The driver's controls on a small outdoor robot share one removable plate that closes an opening in the stern, 228 x 64 mm. Measured from the opening's centre, eight M4 threads lie at x ±41 and ±123, z ±41 mm, and a foam gasket, 264 x 100 mm outside, surrounds the opening. A weld begins 54 mm above the centre. The plate carries a stop button with a 40 mm head, a charge display and a main switch, all for 22.3 mm holes; two sockets for 20.2 mm holes; a radio aerial socket for 6.5 mm; and an M12 vent. Their bodies, up to 44 x 34 mm, must pass the opening. Gloved hands strike the button. It faces rain and mud. Thirty are wanted a year.

The plate is flat, so it is laser-cut with all its holes in one go, from 2 mm mild steel, then powder coated. At 264 x 100 mm it covers the gasket all round and stops 4 mm below the weld. Eight 4.5 mm holes pass the screws. The aerial's hole is cut at 6.7 mm, which leaves at least 6.5 mm after coating. Cut at 6.5 mm it could come out too tight: 0.06 to 0.1 mm of powder on its wall would narrow it to between 6.3 and 6.38 mm, and the socket's thread measures 6.35 mm. The same powder would take 22.3 and 20.2 mm holes down to 22.1 and 20 mm, less than the controls and sockets ask for, and a 12.2 mm hole for the vent down to 12 mm, with no play for its M12 thread. These are cut 0.2 mm larger too, at 22.5, 20.4 and 12.4 mm.

The controls that a hand uses stand in an upper row. The stop button is at the far end, at x -92 mm, so a glove can strike it without touching the main switch in the middle. There are 8 mm between its head and the display. The two sockets lie at the other end, 37 mm apart, so their plugs can be turned by hand. Aerial and vent, which nobody touches in use, fill the lower row. All bodies stay inside the opening, so the panel can be wired on the bench and fitted complete.

The part in OpenSCAD (millimetres):

```openscad
// Rear panel, drawn lying flat round the opening's centre: y is the brief's z, and the outer face lies on z = 0.

$fn = 96;

SIDES = [-1, 1];
CLEAR_4 = 4.5;  // ISO 273
GLAND_HOLE = 12.4;  // as cut: powder on the wall takes up to 0.2 mm off
PANEL = [264, 100];
PANEL_R = 6;
PANEL_T = 2;
PANEL_SCREWS = [for (x = [-123, -41, 41, 123], s = SIDES) [x, s * 41]];
STOP_AT = [-92, 12];
GAUGE_AT = [-50, 14];
SWITCH_AT = [0, 8];
PAYLOAD_AT = [55, 12];
CHARGE_AT = [92, 12];
RECEIVER_AT = [-40, -21];
BREATHER_AT = [36, -18];
STOP_HOLE = 22.5;  // as cut, like the next two: 22.3, 20.2 and 6.5 at least once coated
SOCKET_HOLE = 20.4;
SMA_HOLE = 6.7;

module holes(spots, d) {
    for (p = spots)
        translate(p) circle(d = d);
}

linear_extrude(PANEL_T)
    difference() {
        offset(r = PANEL_R) offset(delta = -PANEL_R) square(PANEL, center = true);
        holes(PANEL_SCREWS, CLEAR_4);
        holes([STOP_AT, GAUGE_AT, SWITCH_AT], STOP_HOLE);
        holes([PAYLOAD_AT, CHARGE_AT], SOCKET_HOLE);
        holes([RECEIVER_AT], SMA_HOLE);
        holes([BREATHER_AT], GLAND_HOLE);
    }
```
